The swivelling head of a small gripper is turned through this wheel, which also clamps the inner rings of the head's bearing pair. With z = 0 on top of the shim over those rings (15 bore, 17 outside), the hollow spindle is 15 mm across and ends at z = 0.9, with four M1.6 threads at 5.75 mm radius and a 2 mm dowel between two of them, standing 2.4 high; a fixed floor with a 19 mm hole lies at z = 0.9. A 20-tooth pinion, module 0.3, drives it at 4:1 from z = 1.2 to 3.9 at 15 mm centres, a 6 mm hub turns inside it down to the spindle's end, another wheel passes at z = 4.1, and an 8.1 mm gear on the pinion's shaft turns over the rim from z = 3.9. The worst torque is an estimated 0.59 N m, in grease; yearly need 400.

A ratio of 4:1 at 15 mm centres makes it 80 teeth, 24.6 mm over the tips. The teeth are 2.5 wide from z = 1.2, so they clear the fixed floor by 0.3, the gear on the pinion's shaft by 0.2 and the wheel above by 0.4.

Below them a 17 mm hub passes through the floor's hole and presses on the shim. A 15 mm recess, 0.9 deep, centres the wheel on the spindle. Its floor would meet the spindle's end just as the hub meets the shim, so the shim is picked at assembly to stand 0.02 proud, and the hub clamps the rings first. The four screw heads are sunk 1.7, below the top face. The dowel carries the torque, at worst 590 / 5.75 = 103 N. It stands in a slot 2.02 wide and 2.3 long along the radius, so it doesn't fight the recess over centring. The middle is open at 6.4 for the 6 mm hub.

At the worst torque the teeth take 590 / 12 = 49 N. I turn and hob the wheel from tempered 42CrMo4.

CAD program (CadQuery, mm):

```python
"""Spindle wheel."""

import math
import cadquery as cq

FINE_LEAD = 0.15  # lead-in chamfer at the mouth of the recess
CLEAR = {1.6: 1.8, 2: 2.2, 2.5: 2.7, 3: 3.2, 4: 4.3}  # ISO 273 fine, but medium for M1.6
COUNTERBORE = {1.6: 3.3, 2: 4.1, 2.5: 5, 3: 6}
DOWEL_SLIDE, DOWEL_SLOT = 2.02, 2.3  # a dowel is tight in one piece and slides in the other; beside a pilot it stands in a radial slot
TOP = 125.5  # the mounting face, over the fingertips
WELL_FLOOR = TOP - 61
MAIN_BORE = 15
MAIN_W = 4
MAIN_Z = TOP - 70
MAIN_COLLAR = 17
SHIM = 0.1  # over each stack of rings, picked at assembly to stand 0.02 proud
MAIN_TOP = MAIN_Z + 2 * MAIN_W + SHIM
MODULE = 0.3
PRESSURE_ANGLE = 20
BACKLASH = 0.02
SPINDLE_GEAR = (80, 0)
SPINDLE_GEAR_Z, SPINDLE_GEAR_W, SPINDLE_TOP, SPINDLE_GEAR_BORE = WELL_FLOOR + 0.3, 2.5, TOP - 61, 6.4
WHEEL_SCREW_R = 5.75
WHEEL_SCREWS = (0, 90, 180, 270)
WHEEL_DOWEL = 45
WHEEL_SINK = 1.7


def polar(radius, angle, about=(0, 0)):
    return about[0] + radius * math.cos(math.radians(angle)), about[1] + radius * math.sin(math.radians(angle))


def tip_r(gear):
    return MODULE * (gear[0] / 2 + 1 + gear[1])


def tooth_gaps(gear, width, z=0):
    """The gaps between involute teeth, width high from the plane at z; a tooth points along +x."""
    teeth, shift = gear
    pitch_r, angle = MODULE * teeth / 2, math.radians(PRESSURE_ANGLE)
    base_r, root_r, out_r = pitch_r * math.cos(angle), tip_r(gear) - 2.25 * MODULE, tip_r(gear) + 0.02
    thickness = MODULE * (math.pi / 2 + 2 * shift * math.tan(angle)) - BACKLASH

    def flank(r, side):
        roll = math.acos(base_r / r)
        tooth = thickness / (2 * pitch_r) + math.tan(angle) - angle - math.tan(roll) + roll
        return polar(r, 180 / teeth + side * (180 / teeth - math.degrees(tooth)))

    mid_r = (root_r + out_r) / 2
    gap = (
        cq.Workplane("XY")
        .moveTo(*flank(root_r, 1))
        .threePointArc(flank(mid_r, 1), flank(out_r, 1))
        .lineTo(*polar(out_r + MODULE, 180 / teeth))
        .lineTo(*flank(out_r, -1))
        .threePointArc(flank(mid_r, -1), flank(root_r, -1))
        .close()
        .extrude(width)
        .val()
    )
    return (
        cq.Workplane("XY", origin=(0, 0, z))
        .polarArray(0, 0, 360, teeth)
        .eachpoint(lambda loc: gap.moved(loc), True)
    )


WHEEL_HUB, WHEEL_RECESS = SPINDLE_GEAR_Z - MAIN_TOP, SPINDLE_TOP - MAIN_TOP
WHEEL_H = WHEEL_HUB + SPINDLE_GEAR_W

wheel = (
    cq.Workplane("XZ")
    .polyline([
        (MAIN_BORE / 2 + FINE_LEAD, 0),
        (MAIN_COLLAR / 2, 0),
        (MAIN_COLLAR / 2, WHEEL_HUB),
        (tip_r(SPINDLE_GEAR), WHEEL_HUB),
        (tip_r(SPINDLE_GEAR), WHEEL_H),
        (SPINDLE_GEAR_BORE / 2, WHEEL_H),
        (SPINDLE_GEAR_BORE / 2, WHEEL_RECESS),
        (MAIN_BORE / 2, WHEEL_RECESS),
        (MAIN_BORE / 2, FINE_LEAD),
    ])
    .close()
    .revolve(360, (0, 0, 0), (0, 1, 0))
    .cut(tooth_gaps(SPINDLE_GEAR, SPINDLE_GEAR_W, WHEEL_HUB))
)

wheel = (
    wheel.copyWorkplane(cq.Workplane("XY", origin=(0, 0, WHEEL_H)))
    .pushPoints([polar(WHEEL_SCREW_R, angle) for angle in WHEEL_SCREWS])
    .cboreHole(CLEAR[1.6], COUNTERBORE[1.6], WHEEL_SINK)
)

dowel_slot = (
    cq.Workplane("XY")
    .pushPoints([polar(WHEEL_SCREW_R, WHEEL_DOWEL)])
    .slot2D(DOWEL_SLOT, DOWEL_SLIDE, WHEEL_DOWEL)
    .extrude(WHEEL_H)
)

result = wheel.cut(dowel_slot)
```
